An adhesive cartridge stands in a metal sleeve and is emptied by compressed air at up to 0.7 MPa. This part closes the top, seals it and lets the air in. Operators take it off by hand several times a shift.

The sleeve has an M52 x 1.5 outside thread, 20 mm long from its top end. The cartridge's rim, 47 mm across and 1.5 mm thick, rests on that end. Its bore is 40.4 mm. A flat rubber gasket, 52 mm outside, 39.4 mm inside and 2 mm thick, goes on the rim and should be squeezed to 1.6 mm.

Two bought fittings screw in from above: an air inlet, G1/8 with 7 mm of thread and a 12 mm hexagon, and a bleed valve, M5 with 5 mm of thread and an 8 mm hexagon. Both must open inside the gasket.

Keep it under 65 mm across. Make 400 a year.

Air on the 40.4 mm bore lifts the cap with 0.7 x 1,282 = 900 N. If the gasket leaks out to the thread it is about 1,490 N. A fine thread all round carries that easily. The part is round, so it is turned from 6061-T6 bar and anodised.

The top is 8.4 mm thick, set by the inlet's 7 mm thread rather than by strength: as a plate it sees under 20 MPa, even at the edge of the inlet's hole. The skirt is 57 mm outside. Its wall at the thread relief is 2.3 mm: 0.7 x 26.2 / 2.3 = 8 MPa.

That relief, 3.15 mm long and 52.4 mm across, gives the threading tool a run-out and the gasket a seat. The cap is 28.5 mm long. With the gasket squeezed to 1.6 mm it covers 17 mm of the sleeve's thread.

The inlet is central. The bleed port sits 16 mm off centre, clear of the inlet's hexagon and still inside the gasket's bore.

A smooth cylinder would slip in the hand when the gasket has to be squeezed or the cap freed. So the skirt has a straight knurl of 1 mm pitch, 0.4 mm deep, from 12.5 to 27.5 mm below the top. At 0.5 mm its 90 degree grooves would meet in sharp edges; at 0.4 mm the crests stay 0.2 mm wide and don't bite the hand. The cap is knurled before the skirt is bored. That leaves 2.1 mm of wall outside the thread's roots, the thinnest of the skirt: 0.7 x 26 / 2.1 = 9 MPa if the gasket leaks, still low.

The part in build123d (millimetres):

```python
"""Retainer cap."""

from functools import cache
from build123d import *

UP = (0, 0, 1)
retainer_d = 52
cap_d = 57
cap_l = 28.5
cap_top = 8.4
cap_relief = 3.15
g18_d = 9.73
bleed_at = (14, -8)
knurl_zs = (-27.5, -12.5)
knurl_grooves = 179  # 1 mm pitch
knurl_depth = 0.4


def outline(*points, mode=Mode.ADD):
    """A polygon in the open sketch; a third number rounds that corner."""
    with BuildSketch(mode=Mode.PRIVATE) as sketch:
        area = sum(a[0] * b[1] - a[1] * b[0] for a, b in zip(points, points[1:] + points[:1]))
        Polygon(*[p[:2] for p in (points if area > 0 else points[::-1])], align=None)
        for r in {p[2] for p in points if len(p) > 2}:
            fillet([sketch.vertices().sort_by_distance((*p[:2], 0))[0] for p in points if p[2:] == (r,)], r)
    add(sketch.sketch, mode=mode)


def facing(spot, way=UP):
    return Location(Plane(spot, z_dir=way))


def drilled(d, depth, spots, way=UP):
    """Holes that start at the spots, on a face that looks that way."""
    with Locations(*[facing(spot, way) for spot in spots]):
        Cylinder(d / 2, depth, align=(Align.CENTER, Align.CENTER, Align.MAX), mode=Mode.SUBTRACT)


def turned(*points):
    """A half section (radius, z), revolved about z."""
    with BuildSketch(Plane.XZ, mode=Mode.PRIVATE) as sketch:
        outline(*points)
    revolve(sketch.sketch, Axis.Z)


@cache
def make_retainer_cap():
    """Its top lies at z = 0."""
    r, bore = cap_d / 2, retainer_d / 2
    with BuildPart() as p:
        turned((g18_d / 2, 0), (r, 0, 2), (r, 0.5 - cap_l), (r - 0.5, -cap_l), (bore, -cap_l), (bore, -cap_top - cap_relief), (bore + 0.2, -cap_top - cap_relief), (bore + 0.2, -cap_top), (g18_d / 2, -cap_top))
        drilled(5, cap_top, [(*bleed_at, 0)])
        with BuildSketch(Plane.XY.offset(knurl_zs[0]), mode=Mode.PRIVATE) as knurl:
            with PolarLocations(r + 0.05, knurl_grooves):  # squares on edge, centred just outside the skirt, cut 90 degree grooves
                RegularPolygon(knurl_depth + 0.05, 4)
        extrude(knurl.sketch, knurl_zs[1] - knurl_zs[0], mode=Mode.SUBTRACT)
    return p.part


result = make_retainer_cap()
```
